- Central frame of a 79 kg facade-climbing robot, outdoors; 20 a year.
- Datum: centre of the top face, x across, y forward, in mm.
- Rope spindle on top: 36 mm pilot at the centre, six M8 on a 70 mm circle. A 3.6 kN catch pulls parallel to the plate, 71.5 mm below the datum.
- Track suspensions beneath: M6 at x = ±258 and ±282, y = ±68.6, with a 6 mm dowel midway in each pair. They set the tracks' heading.
- Buffer posts beneath, M8: (±192, ±46), (±318, ±150), (±348, ±46).
- Posts above, M8: (0, ±208), (±322.6, ±290.8), (±363.4, ±165.2).
- Brush brackets, M8: x = ±160 and ±180, y = 451.
- Stiffening bars along y = ±82, M6 at x = ±70, ±180, ±240, ±300, ±345.
- Motors rise through x 129 to 242, y -360 to -118, and the same turned half round.
- Covers, controls and a lift cylinder take M5 threads, placed to suit. Room: x ±510, y -490 to +480.

Everything meets in one plane, so a flat plate does the job. At 20 a year I have it laser cut from 6061-T6, then drilled, reamed and tapped in a jig. No tooling is needed, and the jig puts the dowel holes where the tracks' heading needs them.

The thickness follows from the spindle. The catch gives 3,600 N × 71.5 mm = 257 N m. On six screws on a 70 mm circle the worst one pulls 4 × 257 / (6 × 0.07) = 2.4 kN. In 8 mm an M8 thread has one full diameter of engagement, which is enough, and no nuts are needed.

Large windows with rounded corners let the motors through and take out weight, leaving webs between the screw groups. The outline has twelve sides and is 954 mm across, with two small tabs at the front under the brush brackets. The centre hole is 36.4 mm, so the spindle's pilot drops in freely.

The part in CadQuery (millimetres):

```python
"""Support plate. Its underside lies on z = 0; the datum, the centre of its top face, is at z = 8."""

import math
import cadquery as cq

BOTH = (1, -1)
LID_FLANGE = [(262, 448), (372, 385), (477, 181)]  # one quarter, from the front edge to the side
PANEL_SCREW_Y = 208
HANDLE_AT = (343, 228)
HANDLE_TURN = 18
HANDLE_SPAN = 132
SUPPORT_T = 8
SUPPORT_WINDOWS = [  # each in all four quarters
    [(85, 45), (160, 45), (160, 90), (298, 90), (298, 172), (340, 182), (304, 288), (268, 412), (245, 424), (85, 424), (85, 230), (48, 204), (48, 154), (85, 128)],
    [(385, 176), (452, 170), (352, 366), (298, 398), (340, 298)],
]
SUPPORT_SLOTS = [((412, 0), (80, 296)), ((0, 92), (110, 70)), ((0, 168), (40, 48)), ((0, 275), (116, 86)), ((0, 387), (116, 68))]  # centre, size; each on both sides
GIMBAL_WINDOW = (120, 76)
RIM_SCREWS = [(100, 437), (318, 402), (465, 110)]
RIB_Y = 82
RIB_XS = (70, 180, 240, 300, 345)
BEAM_Y = 46
GIMBAL_X = 270
GIMBAL_RING = (80, 120)
LUG_T = 15
LUG_GAP = 1.1
LUG_SCREWS = 24
DOWEL_D = 6
BUFFERS = [(x, b * y) for x, y in ((GIMBAL_X - 78, BEAM_Y), (318, 150), (GIMBAL_X + 78, BEAM_Y)) for b in BOTH]
SPINDLE_PCD = 70
SPINDLE_PILOT = 36
EYE_X = 130
EYE_T = 20
MOUNT_SIZE = (40, 44, 61)
MOUNT_Y = 451
MOUNT_SPAN = 20
MOUNT_X = EYE_X + EYE_T + MOUNT_SIZE[0] / 2
RAM_PIVOT = (336, 193)
RAM_FOOT_Y = 10
BOX_X = -128
BOX_FEET = [(67, 0), (-67, 0)]
UNIT_SCREW_X = 74
DRIVER_YS, CONVERTER_Y, RADIO_Y = (-250, 250, 309), -309, -368  # right track, left track, brush
CONTACTOR_Y, WATER_VALVE_Y, SMALL_SCREW_X = -165, 165, 32
AIR_UNIT_X, AIR_UNIT_SCREW_X, TANK_X, TANK_SCREW_X = 81, 25, 160, 38
CLEARANCE = {6: 6.6, 8: 9}


def polar(r, angle, about=(0, 0)):
    return about[0] + r * math.cos(math.radians(angle)), about[1] + r * math.sin(math.radians(angle))


def quartered(spots):
    return [(a * x, b * y) for a in BOTH for b in BOTH for x, y in spots]


def turned_twice(spots):
    """The same spots on the right track and on the left, which is the right one turned half round."""
    return [(a * x, a * y) for a in BOTH for x, y in spots]


def all_round(quarter):
    half = [(x, -y) for x, y in quarter] + quarter[::-1]
    return half + [(-x, -y) for x, y in half]


HANDLE_FEET = [polar(k * HANDLE_SPAN / 2, 90 + HANDLE_TURN, HANDLE_AT) for k in BOTH]
PANEL_SCREWS = [(0, k * PANEL_SCREW_Y) for k in BOTH]
MOUNT_BOLTS = [(MOUNT_X + k * MOUNT_SPAN / 2, MOUNT_Y) for k in BOTH]
MOUNT_SPOTS = [(a * x, y) for a in BOTH for x, y in MOUNT_BOLTS]

# Each dowel lies between the two screws of its lug.
LUG_REACH = GIMBAL_RING[1] / 2 + LUG_GAP + LUG_T / 2
LUG_SPOTS = [(GIMBAL_X + b * LUG_SCREWS / 2, a * LUG_REACH) for a in BOTH for b in BOTH]
DOWEL_SPOTS = [(GIMBAL_X, a * LUG_REACH) for a in BOTH]

UNIT_SCREWS = [(a * UNIT_SCREW_X, y) for y in (*DRIVER_YS, CONVERTER_Y, RADIO_Y) for a in BOTH]
SMALL_SCREWS = [(a * SMALL_SCREW_X, y) for y in (CONTACTOR_Y, WATER_VALVE_Y) for a in BOTH]
AIR_SCREWS = [(AIR_UNIT_X + a * AIR_UNIT_SCREW_X, 0) for a in BOTH] + [(TANK_X + a * TANK_SCREW_X, a * 22) for a in BOTH]
BOX_SCREWS = [(BOX_X + x, y) for x, y in BOX_FEET]
RAM_SCREWS = [(0, RAM_PIVOT[0] + b * RAM_FOOT_Y) for b in BOTH]

# Outline, with a tab under each mount
plate = (
    cq.Workplane("XY")
    .polyline(all_round(LID_FLANGE))
    .close()
    .extrude(SUPPORT_T)
    .pushPoints([(a * MOUNT_X, MOUNT_Y) for a in BOTH])
    .rect(MOUNT_SIZE[0] + 10, MOUNT_SIZE[1])
    .extrude(SUPPORT_T)
    .edges("|Z")
    .fillet(6)
)

# Windows and slots
for window in SUPPORT_WINDOWS:
    for a, b in quartered([(1, 1)]):
        opening = (
            cq.Workplane("XY")
            .polyline([(a * x, b * y) for x, y in window])
            .close()
            .extrude(SUPPORT_T)
            .edges("|Z")
            .fillet(10)
        )
        plate = plate.cut(opening)

slots = [(centre, size, 10) for centre, size in SUPPORT_SLOTS] + [((GIMBAL_X, 0), GIMBAL_WINDOW, 20)]
for centre, size, radius in slots:
    for spot in turned_twice([centre]):
        opening = cq.Workplane("XY").center(*spot).rect(*size).extrude(SUPPORT_T).edges("|Z").fillet(radius)
        plate = plate.cut(opening)

# Holes from the top: spindle pilot, lugs, dowels, ribs, buffers and threads
plate = (
    plate.faces(">Z")
    .workplane(origin=(0, 0, 0))
    .hole(SPINDLE_PILOT + 0.4)
    .pushPoints(turned_twice(LUG_SPOTS) + quartered([(x, RIB_Y) for x in RIB_XS]))
    .hole(CLEARANCE[6])
    .pushPoints(turned_twice(DOWEL_SPOTS))
    .hole(DOWEL_D)
    .pushPoints(turned_twice(BUFFERS))
    .cskHole(CLEARANCE[8], 2.24 * 8, 90)
    .pushPoints(quartered(RIM_SCREWS) + UNIT_SCREWS + SMALL_SCREWS + AIR_SCREWS + BOX_SCREWS + RAM_SCREWS)
    .hole(5)
    .pushPoints(MOUNT_SPOTS)
    .hole(8)
    .polarArray(SPINDLE_PCD / 2, 0, 360, 6)
    .hole(8)
)

# Handle and panel posts, countersunk from below
plate = (
    plate.faces("<Z")
    .workplane(origin=(0, 0, 0))
    .pushPoints(quartered(HANDLE_FEET) + PANEL_SCREWS)
    .cskHole(CLEARANCE[8], 2.24 * 8, 90)
)

result = plate
```
